- Turns the water from a hose down into a spray nozzle, on a lever that swings through 45°.
- Datum: swing axis, in the lever's front face; y down, z forward.
- Lever: 5 mm thick, with 3.4 mm holes at x = ±7.5, y = 48, for M3 × 10 screws from behind.
- Hose elbow: M8 × 1 stud, 8 mm long, with an O-ring under its 11 mm body. It enters from the front at y = 52.
- Nozzle stem: M10 × 1, 8 mm long, on a copper ring 13.5 mm across and 1 mm thick. It points down on x = 0, z = 8.
- Water: 5.5 L/min, at 15 MPa at most.
- Swings at 120°/s, so it should be light. Always wet.
- 600 a year.

Two threads that meet at a right angle inside a small body suit milling from bar. Solid 7075-T6 of 22 × 28 × 18 mm weighs about 31 g, a third of brass, which helps on a swinging lever. Hard anodising protects it from the water.

The top face is 44 mm below the axis and the stem's face 72 mm. A 4 mm bore rises 20 mm from the stem to meet the front port, and water runs through it at 7 m/s.

The thinnest pressure wall is the 3 mm between the M10 thread and the back. Taken as a thick ring of 5 mm inner and 8 mm outer radius, at 15 MPa it sees about 15 × (8² + 5²) / (8² − 5²) = 34 MPa at the thread, far below the 500 MPa or so at which 7075-T6 yields.

Both ports are tapped 1.5 mm or less beyond what their studs need, so the seals close before the threads bottom. The M3 holes have 6 mm of thread for the 5 mm of screw that passes the lever, and end blind, clear of the water.

CAD program (CadQuery, mm):

```python
"""Nozzle block. Origin on the swing axis, in the lever's front face; y up (the brief's y is down), z forward. Water enters at the front and leaves below."""

import cadquery as cq

PITCH = {3: 0.5, 4: 0.7, 5: 0.8, 6: 1, 8: 1.25, 10: 1.5}
BLOCK_DROP, NOZZLE_BLOCK, BLOCK_EAR, PORT_DROP = 44, (22, 28, 18), 7.5, 8
STEM_THREAD = 8
STEM_BORE = 4
STEM_Z = 8
ELBOW_THREAD = 8
MIDDLE = [(0, 0)]


def underside(z):
    """The plane at height z, facing down, with x kept and y reversed."""
    return cq.Plane(origin=(0, 0, z), xDir=(1, 0, 0), normal=(0, 0, -1))


def drill(part, d, depth, spots=MIDDLE, on=cq.Plane.XY()):
    """Holes from the plane down into the piece in hand."""
    return part.copyWorkplane(cq.Workplane(on)).pushPoints(spots).hole(d, depth)


def tap(part, d, depth, spots=MIDDLE, on=cq.Plane.XY(), pitch=None):
    """Blind tapped holes: the core hole runs three pitches past the thread."""
    pitch = pitch or PITCH[d]
    core = round((d - pitch) * 20) / 20
    return (
        part.copyWorkplane(cq.Workplane(on))
        .pushPoints(spots)
        .cboreHole(core, d, depth, depth + 3 * pitch)
    )


BLOCK_EARS = [(side * BLOCK_EAR, -BLOCK_DROP - 4) for side in (1, -1)]
STEM_FACE = cq.Plane(
    origin=(0, -BLOCK_DROP - NOZZLE_BLOCK[1], STEM_Z), xDir=(1, 0, 0), normal=(0, -1, 0)
)
PORT_FACE = cq.Plane(
    origin=(0, -BLOCK_DROP - PORT_DROP, NOZZLE_BLOCK[2]), xDir=(1, 0, 0), normal=(0, 0, 1)
)

width, length, depth = NOZZLE_BLOCK
block = (
    cq.Workplane("XY", origin=(0, -BLOCK_DROP - length / 2, 0))
    .box(width, length, depth, centered=(True, True, False))
    .edges("|Z")
    .fillet(2)
)
block = tap(block, 10, STEM_THREAD + 0.5, on=STEM_FACE, pitch=1)
block = tap(block, 8, ELBOW_THREAD + 1.5, on=PORT_FACE, pitch=1)
block = drill(block, STEM_BORE, length - PORT_DROP, on=STEM_FACE)
block = tap(block, 3, 6, [(x, -y) for x, y in BLOCK_EARS], underside(0))

result = block
```
